- Slides along a crawler's spine and moves the foot of a scissor lift. 40 a year.
- Datum: spine axis, and the station of the scissor pin.
- Track: a T-shaped rib of hard-anodised aluminium. Its top is at 16 mm, its head 15.8 wide and 2.3 thick, its neck 11 wide, and the floor beside it at 11.2 mm. One stretch 48 mm long has no head, for setting the carriage on.
- Scissor pin: 6 mm, with a grip of 22 mm between head and clip, at 43 mm height, through a link eye 10 mm wide with 7 mm radius.
- Drive: a 12 mm sleeve passes through at 26 mm height. A spring of 19.4 mm outside diameter pushes the rear face with 59 to 222 N. A DIN 471 circlip for 12 mm draws the front face back; its ring reaches 7.5 mm from the sleeve's axis, its two lugs about 9 mm. The two faces are 20 mm apart.
- The sleeve must carry thrust only.
- Stroke 23 mm, in silty water, without grease.

The spring pushes 17 mm below the scissor pin, so it tries to tip the carriage: 222 × 17 = 3.8 N m. A body only 20 mm long would press on the rib twice as hard, so a foot extends it forward to 40 mm. Taking two thirds of that as the lever, each end presses on the rib with about 140 N.

Phosphor bronze slides on hard-anodised aluminium in water without grease. The piece is milled from bar on five sides.

- **T-slot:** 0.1 mm of play at the top, under the head and on each side. Its lips hook under the head and take lift.
- **Sleeve hole:** 12.4 mm, about 0.2 mm loose all round, so the rib guides the carriage and the sleeve only pushes.
- **Foot:** 18.3 mm high, just under the circlip's ring at 18.5. The circlip goes on with its lugs up: turned down, they would reach to 17 mm and strike the foot. At 40 mm long it also fits the 48 mm stretch where the rib has no head.
- **Fork:** 10.4 mm between cheeks, for the 10 mm eye.

CAD program (FreeCAD, mm):

```python
"""Carriage."""

import FreeCAD as App
import Part
from FreeCAD import Vector

BACK = Vector(-1, 0, 0)
LEAD_IN = 0.4
PIN_D = 6
SPINE_FLATS = 32
CLEVIS_W = 22
CLEVIS_GAP = 10.4
BASE_PIN_R = 43
SENSOR_SCREW_R = 26
CLEVIS_TOP = BASE_PIN_R + 8
CARRIAGE_L = 20
FOOT_L, FOOT_TOP, GUIDE_PLAY = 40, 18.3, 0.1  # a carriage's foot grips a T-shaped rib of the spine
GUIDE_W, GUIDE_NECK, GUIDE_FLOOR, GUIDE_GROOVE = 15.8, 11, 11.2, 2.5
SLEEVE_BORE = 12.4  # loose round the sleeve, so that the rib takes all lift and the sleeve only thrust


def bore(shape, point, normal, diameter, depth, lead):
    """A hole with a lead-in at its mouth; the normal points out of the metal."""
    radius, inward = diameter / 2, normal * -1
    hole = Part.makeCylinder(radius, depth, point, inward)
    mouth = Part.makeCone(radius + lead, radius, lead, point, inward)
    return shape.cut(hole.fuse(mouth))


def clevis(shape, x):
    """The fork and pin hole of a scissor link."""
    length, width = 24, 40
    gap = Part.makeBox(length, width, CLEVIS_GAP,
                       Vector(x - length / 2, BASE_PIN_R + 11 - width / 2, -CLEVIS_GAP / 2))
    gap = gap.makeFillet(2.6, [e for e in gap.Edges if abs(e.Length - length) < 1e-6])
    return bore(shape.cut(gap), Vector(x, BASE_PIN_R, CLEVIS_W / 2), Vector(0, 0, 1), PIN_D, CLEVIS_W, lead=0.3)


FOOT_LOW, FOOT_ROOF = GUIDE_FLOOR + 2 * GUIDE_PLAY, SPINE_FLATS / 2 + GUIDE_PLAY
T_SLOT_W, T_SLOT_H = GUIDE_W + 2 * GUIDE_PLAY, FOOT_ROOF - GUIDE_FLOOR - GUIDE_GROOVE + GUIDE_PLAY

half = CARRIAGE_L / 2
points = [(-half, FOOT_LOW), (FOOT_L - half, FOOT_LOW), (FOOT_L - half, FOOT_TOP), (half, FOOT_TOP),
          (half, CLEVIS_TOP), (-half, CLEVIS_TOP)]
outline = Part.makePolygon([Vector(x, y, -CLEVIS_W / 2) for x, y in points + points[:1]])
block = Part.Face(outline).extrude(Vector(0, 0, CLEVIS_W))
top_corners = [e for e in block.Edges
               if abs(e.CenterOfMass.y - CLEVIS_TOP) < 1e-6 and abs(e.CenterOfMass.z) < 1e-6
               and abs(abs(e.CenterOfMass.x) - half) < 1e-6]
block = block.makeFillet(7, top_corners)

neck_w = GUIDE_NECK + 4 * GUIDE_PLAY
t_slot = Part.makeBox(2 * FOOT_L, T_SLOT_H, T_SLOT_W, Vector(-FOOT_L, FOOT_ROOF - T_SLOT_H, -T_SLOT_W / 2))
neck = Part.makeBox(2 * FOOT_L, FOOT_ROOF, neck_w, Vector(-FOOT_L, 0, -neck_w / 2))
block = block.cut(t_slot.fuse(neck).removeSplitter())

block = clevis(block, 0)
block = bore(block, Vector(-half, SENSOR_SCREW_R, 0), BACK, SLEEVE_BORE, CARRIAGE_L, lead=LEAD_IN)

result = block.removeSplitter()
Part.show(result)
```
